This part closes the underside of a pool robot's control panel and keeps its circuit board dry for life, down to 4 m (39 kPa).

- Datum: centre of the panel; z 0 is the underside of the control strip above, z up, in mm.
- The strip is polycarbonate. Round a 126 x 28 outline with 3 mm corners it has a tongue 1.2 deep, lying 0.9 to 1.8 inside the outline.
- The board, 121 x 23.4, hangs from the strip with its underside at z -3. A push button works at its middle and must not bend it.
- A 5 mm lead leaves downward at x -36 through a rubber grommet, made for an 8 mm hole in a wall 2 to 3 thick. Lead and grommet need 8 mm under the board.
- The robot's deck offers four boss faces at z -4, at x ±40, y ±18.5, for 2.9 screws.
- 20,000 a year.

Closed for life against 39 kPa, with a polycarbonate neighbour: that suits an ultrasonic weld, so the back is polycarbonate too. It is an injection moulded tray.

- The rim has a rebate 1.2 deep that takes the strip's tongue with 0.1 of play outside. On its floor runs a ridge 0.35 high, 60° at the tip, which melts first and makes the joint.
- Walls are 1.9 and the floor 2. Across the 24 width the floor sees about 0.039 x 24² / (2 x 2²) = 2.8 MPa at full depth, which is low for polycarbonate. The floor also suits the grommet's 8 mm hole.
- Four ribs at x ±7 and ±19 rise to the board's underside and take the push on the button.
- Four ears, two on each long side and 2.5 thick, meet the deck's bosses at z -4. The screws pass outside the dry room, so they need no seals.

CAD program (FreeCAD, mm):

```python
"""Panel back. Welded under the strip, it shuts the panel board in.

Drawn in the robot's coordinates, z up: the brief's datum lies at x 0, y 87, z 220."""

import math
import FreeCAD as App
import Part
from FreeCAD import Vector

CLEAR = {2.9: 3.4, 3.5: 4.1, 4.2: 4.8}  # clearance hole
STRIP_Y = 87
STRIP_W = 28
STRIP_Z = 220
PANEL_X = 63
PANEL_BOARD_Z = 217
PANEL_EAR = (40, 18.5)
PANEL_CABLE_X = -36
TONGUE = 1.2
DIRECTOR = 0.35
SIDES = (1, -1)


def tan(degrees):
    return math.tan(math.radians(degrees))


def outline(z, corners, grow=0):
    """A wire at height z: a rectangle (x0, x1, y0, y1, radius), offset outward by grow."""
    x0, x1, y0, y1, r = corners
    centres = [(x1 - r, y1 - r), (x0 + r, y1 - r), (x0 + r, y0 + r), (x1 - r, y0 + r)]
    r += grow
    bends = []
    for k, (x, y) in enumerate(centres):
        angles = [math.radians(90 * k + a) for a in (0, 45, 90)]
        bends.append([Vector(x + r * math.cos(a), y + r * math.sin(a), z) for a in angles])
    edges = []
    for bend, after in zip(bends, bends[1:] + bends[:1]):
        edges.append(Part.Arc(*bend).toShape())
        if (after[0] - bend[-1]).Length > 1e-5:
            edges.append(Part.LineSegment(bend[-1], after[0]).toShape())
    return Part.Wire(edges)


def stack(corners, levels):
    """A ruled loft of one outline through levels (z, grow)."""
    return Part.makeLoft([outline(z, corners, grow) for z, grow in levels], True, True)


def prism(corners, a, b, draft=0, grow=0):
    """An outline extruded from a to b, narrowing by draft degrees."""
    return stack(corners, [(a, grow), (b, grow - abs(b - a) * tan(draft))])


def rounded(body, r, z, x=1000):
    """A body with its edges at height z, no further than x from the middle, rounded."""
    edges = [e for e in body.Edges if all(abs(v.Z - z) < 0.01 and abs(v.X) < x for v in e.Vertexes)]
    return body.makeFillet(r, edges)


def slot(length, width, u=0, v=0):
    return (u - length / 2, u + length / 2, v - width / 2, v + width / 2, min(length, width) / 2)


def panel_cell():
    return (-PANEL_X, PANEL_X, STRIP_Y - STRIP_W / 2, STRIP_Y + STRIP_W / 2, 3)


def energy_director():
    """The ridge of 60 degrees on the floor of the back's rebate. It is drawn as moulded, and melts away into the strip's tongue."""
    z = STRIP_Z - TONGUE
    outer = stack(panel_cell(), [(z, -1.33 + DIRECTOR * tan(30)), (z + DIRECTOR, -1.33)])
    inner = stack(panel_cell(), [(z, -1.39 - DIRECTOR * tan(30)), (z + DIRECTOR, -1.39)])
    return outer.cut(inner)


ears = [(s * PANEL_EAR[0], STRIP_Y + t * PANEL_EAR[1]) for t in SIDES for s in SIDES]

back = rounded(stack(panel_cell(), [(STRIP_Z, 0), (STRIP_Z - 4, 0.07), (207, -0.1)]), 2.5, 207)
back = back.fuse([prism(slot(8, 2 * PANEL_EAR[1] + 8, s * PANEL_EAR[0], STRIP_Y), STRIP_Z - 4, STRIP_Z - 6.5, 1) for s in SIDES]).removeSplitter()

room = rounded(prism(panel_cell(), STRIP_Z + 1, 209, 1, -1.8), 0.9, 209)
rebate = prism(panel_cell(), STRIP_Z + 1, STRIP_Z - TONGUE, 1, -0.8)
cable = Part.makeCylinder(4, 5, Vector(PANEL_CABLE_X, STRIP_Y, 205))
holes = [Part.makeCylinder(CLEAR[2.9] / 2, 8, Vector(x, y, STRIP_Z - 8)) for x, y in ears]
for tool in [room, rebate, cable] + holes:
    back = back.cut(tool)

back = back.fuse(energy_director()).removeSplitter()
ribs = [prism(slot(1.5, 16, x, STRIP_Y), 208.5, PANEL_BOARD_Z, 1) for x in (-19, -7, 7, 19)]  # ribs that carry the board under the button
back = back.fuse(ribs).removeSplitter()
back = rounded(back, 0.5, 209, x=21)

result = back
Part.show(result)
```
